A steel channel clamps a transformer's core, and at each of its ends we need a plate that stops a coil brace from moving outward in a short circuit.

Datum: the outer corner between the channel's web and its inner flange, at the channel's end face. The channel is 115 high and 55 wide, of 5 mm plate; the plate is welded to it.

The brace lies against the inner flange, 20 thick, on the side away from the channel. Its edge stops 0.5 to 3.5 short of the end face. Two M12 set screws, 23 and 47 from the web's back, must bear on mid-thickness of that edge. Each pushes back with 13 kN.

Some plates also carry a 5 mm bracket on two M8 screws, entered from the channel's side, 73 from the web's back and 37.5 and 62.5 above the flange face.

A side panel leaves 20 beyond the end face. Quantity: 2,400 a year.

The set screws act 10 mm outside the channel, so the plate has a lip that reaches 28 mm past the flange. The lip works as a short cantilever.

Counting only the 50 mm of width that lies against the channel, 12 mm thickness gives 2 x 13,000 x 10 / (50 x 12² / 6) = 217 MPa at the flange face. S355 carries that; S235 would be close to yield. The same 12 mm leaves 8 mm to the side panel. The set screws are 12 long and stand out 0.5 to 3.5 to reach the brace, so 8.5 to 11.5 of their thread is engaged. At 8.5, with only half that length counted as metal, the threads bear 13,000 / (π x 10.1 x 8.5 / 2) = 96 MPa in shear; S355 yields at about 205.

The plate is 80 wide and 143 high. The extra width carries the two M8 threads beyond the channel's edge, where the bracket's screws can be reached.

A rectangle needs no profile cutting: it is sawn from 80 x 12 flat bar, then drilled and tapped in a jig. All eight plates have both sets of holes, so there is one part to stock. The threads are plugged while it is painted.

The model, in build123d:

```python
"""Clamp end plate. Welded across a clamp's end. Its lip reaches behind the brace's tip and takes two jack screws.

Beyond the clamp's open edge it can carry a bracket, here called an arm.
The origin lies at the plate's mid-thickness, 6 outside the clamp's end face, in line with the outer corner of web and inner flange.
"""

from build123d import *

PLATE = 5
THICK_PLATE = 12
STACK = 260
CLAMP_H = 115
INSULATION_T = 1
CLAMP_X = STACK / 2 + INSULATION_T
BRACE_END_T = 20
JACK_D = 12
JACK_GAUGES = (23, 47)
END_PLATE_W, END_PLATE_LIP = 80, 28
ARM_Z, ARM_END = 50, 12  # END: from an arm's screws to its end, and to the edge of the end plate
ARM_BOLT_PITCH = 25
ARM_X = CLAMP_X + PLATE + END_PLATE_W - ARM_END

with BuildPart() as plate:
    with BuildSketch(Plane.XZ):
        with Locations((PLATE, -END_PLATE_LIP)):
            Rectangle(END_PLATE_W, CLAMP_H + END_PLATE_LIP, align=(Align.MIN, Align.MIN))
        with Locations(*[(gauge, -BRACE_END_T / 2) for gauge in JACK_GAUGES]):
            Circle(JACK_D / 2, mode=Mode.SUBTRACT)
        with Locations((ARM_X - CLAMP_X, ARM_Z)), GridLocations(0, ARM_BOLT_PITCH, 1, 2):
            Circle(8 / 2, mode=Mode.SUBTRACT)
    extrude(amount=THICK_PLATE / 2, both=True)

result = plate.part
```
